Design the friction element of a small holding brake that locks a servomotor's shaft when power fails.

- It turns with a steel hub and must slide along it: 16 straight-flanked teeth, 23.4 mm at the root, 26.6 at the tip, 2.45 thick at 25 mm diameter, flanks at 25°. The hub ends 4.2 mm inside the element, and enters from the end plate's side.
- It is squeezed between a fixed end plate with a 35 mm bore and an armature with a 22 mm bore, by 206 N. Closed, they are 5 mm apart; released, 5.2.
- Three spacers leave 47 mm of free diameter.
- It must hold 2.9 N m at a friction of 0.35, and 1.5 N m at 0.21.
- Turning play on the hub: at most 0.5°.
- Dry, warm air. 5,000 a year.

Force and friction are given, so torque depends on the radius at which the faces rub. I go out to 46 mm, which clears the spacers by 0.5 mm. The end plate touches only outside its 35 mm bore. On the armature's side I recess the face by 0.4 mm inside that diameter, so both sides rub at a mean radius of 20.3 mm: 2 × 0.35 × 206 × 0.0203 = 2.9 N m, just enough. At 0.21 it is 1.75. The pressure is 0.3 MPa.

The disc is a filled phenolic, hot-pressed in one piece, with no steel carrier. Its teeth see about 3 MPa, which the material stands. Thickness decides the brake's air gap, so both faces are turned to 5 mm.

The spline is broached with 0.08 mm of play along the pitch circle, 0.37°, so the disc slides freely. Tips and roots clear by 0.2 mm. A bevel on the end plate's side leads the hub in.

CAD program (CadQuery, mm):

```python
"""Friction disc."""

import math
import cadquery as cq

LINING_T = 5
LINING_D = 46
LINING_RELIEF, LINING_LEAD = 0.4, 0.5  # only the rim outside the end plate's bore rubs
PLATE_BORE = 35
HUB_TEETH, HUB_ROOT_D, HUB_TIP_D, HUB_FLANK, HUB_TIP_PLAY = 16, 23.4, 26.6, 25, 0.4  # the disc slides on a straight-flanked spline
HUB_PLAY = 0.08  # along the pitch circle: 0.37 degrees


def tan(angle):
    return math.tan(math.radians(angle))


def hub_tooth(height, play=0.0, tip_play=0.0):
    """One tooth of the hub's spline, or with play the disc's, on +x."""
    root, tip = (HUB_ROOT_D + tip_play) / 2, (HUB_TIP_D + tip_play) / 2
    pitch = (HUB_ROOT_D + HUB_TIP_D) / 4
    half = lambda r: math.pi * pitch / HUB_TEETH / 2 + play / 2 - (r - pitch) * tan(HUB_FLANK)
    points = [(r, side * half(r)) for r, side in ((root - 0.5, -1), (tip + 0.5, -1), (tip + 0.5, 1), (root - 0.5, 1))]
    return (
        cq.Workplane("XY")
        .polyline(points).close()
        .extrude(height)
        .intersect(cq.Workplane("XY").circle(tip).extrude(height))
    )


LINING_BORE = HUB_ROOT_D + HUB_TIP_PLAY

bore, relief = LINING_BORE / 2, PLATE_BORE / 2

# bore with its lead, and the relief in the top face
opening = (
    cq.Workplane("XZ")
    .polyline([
        (0, -LINING_LEAD),
        (bore + 2 * LINING_LEAD, -LINING_LEAD),
        (bore, LINING_LEAD),
        (bore, LINING_T - LINING_RELIEF),
        (relief - LINING_RELIEF, LINING_T - LINING_RELIEF),
        (relief + LINING_RELIEF, LINING_T + LINING_RELIEF),
        (0, LINING_T + LINING_RELIEF),
    ])
    .close()
    .revolve(360, (0, 0), (0, 1))
)

disc = cq.Workplane("XY").circle(LINING_D / 2).extrude(LINING_T, taper=1).cut(opening)

tooth = hub_tooth(LINING_T, HUB_PLAY, HUB_TIP_PLAY)
for i in range(HUB_TEETH):
    disc = disc.cut(tooth.rotate((0, 0, 0), (0, 0, 1), i * 360 / HUB_TEETH))

result = disc
```
